A switch handle has some free play against the pinion that it drives, and a torsion spring brings it back to the pinion when it is let go. This part connects the spring to the handle's shaft. Distances in mm, forwards along the shaft from the drive axis.
- Shaft: 6 square, passing right through.
- Pinion's cam pin: 4.2 thick at radius 8.6, ending at 49.35. The shaft turns up to 23° one way and 13° the other against it.
- Spring: coils 12.3 across round the shaft, 38.2 to 49. Its two legs, at 38.9 and 48.35, reach radius 14 and lie astride the pin, 4.2 apart. It gives up to 0.21 Nm, either way.
- A bar slides behind 38; the handle's hub begins at 81.25. Nothing else holds the part along the shaft.
- Side walls stand 14.7 from the axis.
- 20,000 pieces a year, for a dry cabinet.

The spring's legs already grip the pinion's pin, so the simplest link is a second finger between the same legs. The finger is 4.2 mm wide at its root, like the pin, so the legs close on both and the handle comes to rest within about 2° of the pinion; 1.4° of that is the shaft's play in the sleeve's square hole. It starts at 11.1 mm radius, 0.4 mm outside the pin, and can swing past it.

An arm 3 mm thick carries the finger and passes 0.2 mm in front of the pin's end. The spring pushes with 0.21 Nm / 12.5 mm = 17 N. On the rear leg that acts 10.7 mm from the finger's root, and the 2.9 × 4.2 mm section sees about 21 MPa, which PA6-GF30 V0 carries easily.

From the arm a tube runs forwards to 0.2 mm short of the handle's hub. The sleeve is thus trapped between pin and hub and needs no fastener.

The square hole tapers for draft, from 6.7 mm in front to about 6.15 mm at the arm, so it fits closest where the torque enters.

The part in FreeCAD (millimetres):

```python
"""Centring sleeve."""

import math
import FreeCAD as App
import Part
from FreeCAD import Vector

DRAFT = 0.5
WALL = 2
DRIVER_R = 6
SHAFT = 6
CAM_R = 8.6
CAM_PIN = 4.2
CAM_OFF = 119
BAR_FRONT = 38
COILS = 7
COIL_PITCH = 1.35
LEG_TIP = 14
COIL_REAR = BAR_FRONT + 0.9
COIL_FRONT = COIL_REAR + COILS * COIL_PITCH
CAM_TIP = COIL_FRONT + 1
PEDESTAL_FRONT = 90.5
SLIDER_DEEP = 6.6
SLIDER_MID = PEDESTAL_FRONT - WALL - 0.15 - SLIDER_DEEP / 2
SPIGOT_END = SLIDER_MID - SLIDER_DEEP / 2 - 0.5


def inset(start, end):
    return abs(end - start) * math.tan(math.radians(DRAFT))


def prism(start, end, u0, u1, v0, v1):
    """Extrudes a rectangle in x and z from y = -start to y = -end; it narrows on the way by the draft."""
    d = inset(start, end)
    low = (u0, u1, v0, v1)
    high = (u0 + d, u1 - d, v0 + d, v1 - d)
    if end > start:
        low, high = high, low
    return Part.makeWedge(low[0], -max(start, end), low[2], high[2], high[0],
                          low[1], -min(start, end), low[3], high[3], high[1])


arm, finger = CAM_TIP + 0.2, CAM_R + CAM_PIN / 2 + 0.4
axis = Vector(0, -1, 0)

sleeve_end = SPIGOT_END - 0.2
sleeve_r = DRIVER_R + 0.3
sleeve = Part.makeCone(sleeve_r, sleeve_r - inset(arm, sleeve_end), sleeve_end - arm,
                       Vector(0, -arm, 0), axis)

leg = prism(arm, arm + 3, SHAFT / 2, LEG_TIP, -CAM_PIN, CAM_PIN)
leg = leg.rotated(Vector(0, 0, 0), axis, CAM_OFF)
pin = prism(arm, BAR_FRONT + 0.3, finger, LEG_TIP, -CAM_PIN / 2, CAM_PIN / 2)
pin = pin.rotated(Vector(0, 0, 0), axis, CAM_OFF)

half = (SHAFT + 0.7) / 2
bore = prism(SPIGOT_END, arm, -half, half, -half, half)

result = sleeve.fuse(leg).fuse(pin).removeSplitter().cut(bore).removeSplitter()
Part.show(result)
```
